- 500,000 a year, for a folding drone that must weigh little.
- The arm carries the left rear rotor and turns 180° down and forward about a level axis.
- Datum: a point on that axis; "out" is along it. Motor centre: 36.2 mm out, 57.4 mm across, 4.5 mm up, leaning 4° away from the aircraft. Its base rests 3.6 mm below that point, on three M1.6 screws on a 6 mm radius.
- Fixed stop ring: face at 0.8 mm out, with a collar of 6.2 mm radius to 3 mm out. A 210° relief outside the collar, 1.6 mm deep, runs from 75° above the arm's open direction downward.
- Hollow pivot, 5.2 mm with a 3.3 mm bore, to 8.1 mm out; tapped M1.6 from below at 5.5 mm. A level slot across its end, 2 mm wide from 7 mm out, stops on a key in the arm and so lines the tapped hole up with its screw. Three motor leads come through it.
- A fixed-angle sliding cam pushes outward with 16 N. Its two 35° noses stand 3.3 mm out, one below the axis inside 3.55 mm radius, one above it outside. It must press the arm on past both stops.
- Thrust: 1.45 N up.

Everything meets in the knuckle, so I shape that first: 8 mm in radius, about 10 mm long, hollow with 1 mm walls. It is moulded with the beam in glass-filled nylon.

Six lands inside run on the ring's collar with 0.07 mm of play. A 30° tab enters the 210° relief, which leaves exactly 180° of travel. Thrust turns the arm against the open stop with 1.45 × 57.4 = 83 N mm, about 12 N on the tab. The cam adds 40 N mm there, which makes about 17 N, and a rib backs the tab.

The central hub has two cam grooves, one for each nose, shifted 0.5 mm in opposite directions. Each nose therefore rests 8° short of its groove's bottom at a stop and still pushes: 16 N × tan 35° × 3.55 mm = 40 N mm.

The beam tapers to 11.6 mm deep, then its underside steps up to the motor's well. Its outer web is 1.25 mm along the hinge axis; as the beam slants 34° over most of its length, that is 1.25 × cos 34° = 1.0 mm of thickness. The cable way opens on the inner side, so leads from the pivot can be laid in before it is closed.

The part in build123d (millimetres):

```python
"""Left rear arm."""

from functools import cache
from math import atan2, cos, hypot, radians, sin, tan
from build123d import *

WALL = 1  # shells
PLAY = 0.2
SEAM = 0.1
INNER_R = 0.6  # inside corners between walls
CLEAR = 1.8
HEAD_ROOM = 3.4
CUT = Mode.SUBTRACT
REAR_MOTOR = (84.7, 62.5, 19)
REAR_CANT = 4
REAR_HINGE = (26, 28.5, 14.5)
REAR_SWEEP = -27.7
POD_R = 9.7
POD_BORE = 8.8
POD_DEPTH = 6.7
KNUCKLE_R, KNUCKLE = 8, (1, 11.3)
REAR_BEAM = [(0, 3.4, 11.2, -7.8, 7.8, 3), (9, 3.9, 11.3, -7.4, 6, 2.4), (16.5, 4.7, 12.5, -7, 4.7, 1.7), (53, 28.7, 36.9, -7, 4.6, 1.5)]
REAR_STEP = (46, 49)
REAR_CHANNEL, REAR_WEB = (9.5, 51, -6.1, 3.7), 1.25  # from, to, floor, ceiling; the wall behind it, measured along the hinge axis
CAM_FLAT = 0.4
CAM_SLOPE = 35
CAM_OVERRUN = 8  # each groove lies past its stop, so that the cam presses the arm against it
RING_HALF = 0.8
RING_RELIEF = 6.2
RING_MIDDLE = 150
STOP_TAB = 30
REAR_CAM_S = 3.3
REAR_LIFT = 0.75
REAR_HUB_R = 4.4
TRACK_R = 3.55  # between the inner and the outer track: with one for each nose, the cam overruns both ends of half a turn
TRACK_SHIFT = TRACK_R * sin(radians(CAM_OVERRUN))
PIVOT_D = 5.2
PIVOT_BORE = 3.3
PIVOT_SLOT = (2, 7)
ROOT_SCREW_S, ROOT_SCREW_LENGTH = 5.5, 5  # a cross pin in shear through the whole wall, 360 N; it is seated with only 0.03 N m, and its patch locks it
BASE_Z = (-3.6, -1.4)
BASE_SCREW_R = 6
REAR_ARM_AT = Location(REAR_HINGE, (0, 0, REAR_SWEEP))
REAR_SEAT = Pos(REAR_MOTOR) * Rot(0, REAR_CANT, 0) * Rot(0, 0, -REAR_SWEEP)


def slope(angle):
    return tan(radians(angle))


def polar(radius, angle):
    return radius * cos(radians(angle)), radius * sin(radians(angle))


def whole(half):
    """An outline from its left half."""
    return [*half, *[(-p[0], *p[1:]) for p in reversed(half) if p[0]]]


def rect(x0, x1, y0, y1, radius=0):
    return [(x0, y0, radius), (x1, y0, radius), (x1, y1, radius), (x0, y1, radius)]


def sector(radius, start, end):
    return [(0, 0), *[polar(radius, start + (end - start) * k / 4) for k in range(5)]]


def outline(points, inset=0):
    """A face inside a polygon of (x, y) or (x, y, corner radius), with its edges moved in by inset."""
    corners = [Vector(*p[:2]) for p in points]
    if sum(a.cross(b).Z for a, b in zip(corners, corners[1:] + corners[:1])) < 0:
        return outline(points[::-1], inset)
    bends = []
    for k, corner in enumerate(corners):
        u, v = (corner - corners[k - 1]).normalized(), (corners[(k + 1) % len(corners)] - corner).normalized()
        turn = atan2(u.cross(v).Z, u.dot(v))
        corner = corner + Vector(0, 0, 1).cross(u + v) * (inset / (1 + u.dot(v)))
        radius = max(points[k][2] - (inset if turn > 0 else -inset), 0.2) if any(points[k][2:]) else 0
        run = radius * tan(abs(turn) / 2)
        bends.append([corner - u * run, corner + (v - u).normalized() * (hypot(radius, run) - radius), corner + v * run] if radius else [corner])
    edges = []
    for before, bend in zip(bends[-1:] + bends, bends):
        edges += [Edge.make_line(before[-1], bend[0]), *([Edge.make_three_point_arc(*bend)] if bend[1:] else [])]
    return Face(Wire(edges))


def pad(points, start, end, draft=0, plane=Plane.XY, inset=0):
    """An outline extruded from start to end along the plane's normal; it narrows on the way by the draft angle."""
    with BuildPart() as feature:
        first = plane.offset(start) * outline(points, inset)
        if draft:
            loft([first, plane.offset(end) * outline(points, inset + abs(end - start) * slope(draft))], ruled=True)
        else:
            extrude(first, amount=end - start, dir=plane.z_dir)
    return feature.part


def post(at, d, start, end, draft=0, plane=Plane.XY):
    """A round boss or hole, d across at start."""
    far = d / 2 - abs(end - start) * slope(draft)
    foot = Plane(plane.from_local_coords((*at, start)), plane.x_dir, plane.z_dir * (1 if end > start else -1))
    return Solid.make_cone(d / 2, far, abs(end - start), foot) if draft else Solid.make_cylinder(d / 2, abs(end - start), foot)


def turned(profile):
    """A profile of (radius, z) or (radius, z, corner radius), revolved about z."""
    with BuildPart() as feature:
        revolve(Plane.XZ * outline(profile), Axis.Z)
    return feature.part


ALONG_Y = Plane.XZ  # sketches in (x, z); depths count toward -y


def motor_well(draft):
    """The room for a motor's base, with three pads and screw holes; z = 0 is the top of the arm"""
    floor = WALL - POD_DEPTH
    spots = [polar(BASE_SCREW_R, 120 * k) for k in range(3)]
    with BuildPart() as well:
        add(post((0, 0), 2 * (POD_BORE + 2 * slope(draft)), 2, floor, draft))
        for k in range(3):
            add(Rot(0, 0, 120 * k) * pad(rect(BASE_SCREW_R - 2.6, 13, -2.6, 2.6, 2.5), floor, BASE_Z[0], 5), mode=CUT)
        add([post(at, CLEAR, 0, -9) for at in spots] + [post(at, 3.5, BASE_Z[0] - 1.2, -9) for at in spots])
    return well.part


def rear_face(t, column):
    """How far along the hinge axis the rear arm's inner (1) or outer (2) face lies at the distance t."""
    a, b = next((a, b) for a, b in zip(REAR_BEAM, REAR_BEAM[1:]) if t <= b[0] or b is REAR_BEAM[-1])
    return a[column] + (b[column] - a[column]) * (t - a[0]) / (b[0] - a[0])


def rear_line(column, shift, margin=0):
    return [(rear_face(t, column) + shift, t) for t in (REAR_CHANNEL[0] + margin, REAR_BEAM[2][0], REAR_CHANNEL[1] - margin)]


def rear_channel():
    """The mouth of the rear arm's cable way, (distance, z)"""
    start, end, floor, ceiling = REAR_CHANNEL
    return [(*corner, 2 * INNER_R) for corner in ((start, floor), (REAR_STEP[0] - 0.4, floor), (REAR_STEP[1] - 0.6, -1), (end, -1), (end, ceiling), (start, ceiling))]


def vee(z, reach=8):
    """The wedge of a face cam's ridge or groove; its crest lies along x."""
    return pad(whole([(CAM_FLAT / 2, z), (reach, z + (reach - CAM_FLAT / 2) * slope(CAM_SLOPE)), (reach, z + 12)]), -reach, reach, plane=Plane.YZ)


@cache
def make_left_rear_arm():
    """x is the hinge axis."""
    seat, (near, far) = REAR_ARM_AT.inverse() * REAR_SEAT, KNUCKLE
    motor, on_axis = tuple(seat.position), Location(Plane.YZ)
    floor, ceiling = REAR_CHANNEL[2:]
    sole = motor[2] - POD_DEPTH
    with BuildPart() as arm:
        loft([ALONG_Y.offset(-t) * outline([(s0, z0, 0.5), (s1 - 0.25, z0, r), (s1, 0, 40), (s1 - 0.2, z1, r), (s0, z1, 0.5)]) for t, s0, s1, z0, z1, r in REAR_BEAM], ruled=True)
        add(pad([(REAR_STEP[0], -7.5), (REAR_STEP[1], sole - 0.05, 2), (60, sole - 0.05), (60, -7.5)], 0, 50, plane=Plane.YZ), mode=CUT)
        with Locations(motor[:2]):
            add(turned([(0, sole - 0.3), (POD_R - 0.05, sole - 0.3, 1), (POD_R, 0), (POD_R - 0.1, 6), (0, 6)]))
        add(seat * post((0, 0), 20.4, 0, 4), mode=CUT)
        add(on_axis * turned([(0, near), (KNUCKLE_R, near, 0.3), (KNUCKLE_R, far - 0.1, 3.4), (0, far + 0.1)]))
        add(seat * motor_well(REAR_CANT + 1), mode=CUT)
        # Hollow knuckle with the cam hub, the root screw's boss, six lands that run on the stop ring's collar, and the pivot's key
        with BuildPart(mode=Mode.PRIVATE) as room:
            add(on_axis * turned([(0, 0), (KNUCKLE_R - WALL, 0), (KNUCKLE_R - WALL - 0.15, far - WALL, 2.5), (0, far - WALL)]))
            add([post((0, 0), 2 * REAR_HUB_R, REAR_CAM_S - REAR_LIFT, far, -0.6, Plane.YZ), pad(rect(-2.4, 2.4, -9, -3), REAR_CAM_S + PLAY, far, -0.6, Plane.YZ)], mode=CUT)
            add([on_axis * Rot(0, 0, 30 + 60 * k) * pad(rect(RING_RELIEF + 0.07, KNUCKLE_R, -0.5, 0.5), near + PLAY, far, -0.6) for k in range(6)], mode=CUT)
            for shift, radii in ((-TRACK_SHIFT, (0, TRACK_R)), (TRACK_SHIFT, (TRACK_R, REAR_HUB_R + PLAY))):
                add(on_axis * (Pos(shift, 0) * Rot(180, 0, 90) * vee(-REAR_CAM_S - TRACK_SHIFT * slope(CAM_SLOPE)) & turned(rect(*radii, near, far))))
            add([post((0, 0), PIVOT_D + 0.06, 0, far - WALL, plane=Plane.YZ), pad(rect(0, REAR_CHANNEL[0] + 1, -1.5, 1.5), 0, far - WALL, 0.6, Plane.YZ)])
            add(pad(rect(-PIVOT_D / 2 - 0.5, -PIVOT_BORE / 2 - PLAY, SEAM - PIVOT_SLOT[0] / 2, PIVOT_SLOT[0] / 2 - SEAM), PIVOT_SLOT[1], far, -0.6, Plane.YZ), mode=CUT)
        add(room.part, mode=CUT)
        add([post((ROOT_SCREW_S, 0), 1.7, 0, -9), post((ROOT_SCREW_S, 0), HEAD_ROOM, -PIVOT_BORE / 2 - ROOT_SCREW_LENGTH, -9)], mode=CUT)
        tab_end = RING_MIDDLE - (180 - STOP_TAB) / 2
        add(pad(sector(10, tab_end - STOP_TAB, tab_end), PLAY - RING_HALF, near + 0.8, plane=Plane.YZ) & on_axis * turned(rect(RING_RELIEF + PLAY, KNUCKLE_R - 0.1, -1, 3)))
        rib = [(RING_RELIEF + PLAY, near + 0.8), (KNUCKLE_R - 0.7, near + 0.8), (KNUCKLE_R - 0.9, far - 1.7), (RING_RELIEF + SEAM, far - 1.7)]  # backs the stop tab
        add(pad(sector(10, tab_end - STOP_TAB, tab_end), near + 0.8, far, -0.6, Plane.YZ) & on_axis * turned(rib))
        # Cable way, with ledges for its cover
        with BuildPart(mode=CUT) as way:
            add(pad([*rear_line(2, -REAR_WEB, -PLAY), *rear_line(1, -3, -PLAY)[::-1]], -8, 8))
            add(pad(rear_channel(), 2, 40, 0.6, Plane.YZ, inset=-0.15), mode=Mode.INTERSECT)
            fillet([e for e in way.edges() if abs((e @ 0.5).X - rear_face((e @ 0.5).Y, 2) + REAR_WEB) < 0.01 and abs((e @ 0.5).Y - REAR_BEAM[2][0]) > 0.01], INNER_R)
        for t in (13, 28, 43):
            add([pad([(rear_face(u, k) + shift, u) for u, k, shift in ((t - 0.45, 1, 1), (t - 0.45, 2, -1), (t + 0.45, 2, -1), (t + 0.45, 1, 1))], z - 0.5, z + 0.5 + 0.4) for z in (floor + 0.2, ceiling - 0.6)])
    return arm.part


result = make_left_rear_arm()
```
